- Shows whether a power supply's case has been opened.
- It sits on a vertical corner where the cover's side meets the front wall. The faces are flush at 90°, with a 0.2 mm joint just behind the corner.
- One cover screw, flush head 5 mm across, lies on the front wall, 5 mm from the corner and 74.5 mm above the case's underside.
- On the front wall, vents start 11.5 mm from the corner, and a cable bushing reaches up to 55.5 mm above the underside. Keep both clear.
- The case slides into a close bay: add no more than 0.2 mm.
- Nickel-plated steel, up to about 60 °C.
- 20,000 a year, applied by hand after the final test.

The seal has to cover both the joint and the screw, so that neither can be worked without disturbing it. It is a strip 20 mm wide, folded over the corner: 36 mm along the cover's side and 11 mm onto the front wall. The 11 mm leg passes the screw head by 3.5 mm and stops 0.5 mm short of the vents.

The film is void PET, at most 0.1 mm thick with its adhesive, which bends round the sharp corner and hardly adds to the case's width. Plain PET film is tough: it can be peeled off whole and stuck back, and wouldn't show that the case was opened. Void PET leaves a lasting pattern in itself and on the steel when it is lifted. The seal is cut flat on a steel-rule die, which is cheap for a plain outline. The free corners are rounded to 2 mm, because square ones lift when the case slides into its bay.

The model, in FreeCAD:

```python
"""Seal. Lies on z = 0, the cover's side, and wraps down round the corner at x = 0 onto the front wall.

The case's height runs along y; y = 0 is 67.7 mm above its underside.
"""

import math

import FreeCAD as App
import Part
from FreeCAD import Vector

SEAL_W = 20
SEAL_L = 36
SEAL_R = 2
SEAL_T = 0.1  # void PET film with its adhesive, at most
SEAL_WRAP = 11


def point(x, z):
    return Vector(x, -SEAL_W / 2, z)


d = SEAL_T * math.sqrt(0.5)
cover = Part.makePolygon([point(SEAL_T, SEAL_T), point(SEAL_L, SEAL_T), point(SEAL_L, 0), point(SEAL_T, 0)])
inner_bend = Part.Arc(point(SEAL_T, 0), point(SEAL_T - d, -SEAL_T + d), point(0, -SEAL_T)).toShape()
front = Part.makePolygon([point(0, -SEAL_T), point(0, -SEAL_WRAP), point(-SEAL_T, -SEAL_WRAP), point(-SEAL_T, -SEAL_T)])
outer_bend = Part.Arc(point(-SEAL_T, -SEAL_T), point(SEAL_T - 2 * d, -SEAL_T + 2 * d), point(SEAL_T, SEAL_T)).toShape()
profile = Part.Wire([*cover.Edges, inner_bend, *front.Edges, outer_bend])

seal = Part.Face(profile).extrude(Vector(0, SEAL_W, 0))
# Only the corner edges at the two ends are as short as the film is thick
corners = [e for e in seal.Edges if abs(e.Length - SEAL_T) < 1e-5]
seal = seal.makeFillet(SEAL_R, corners)

result = seal
Part.show(result)
```
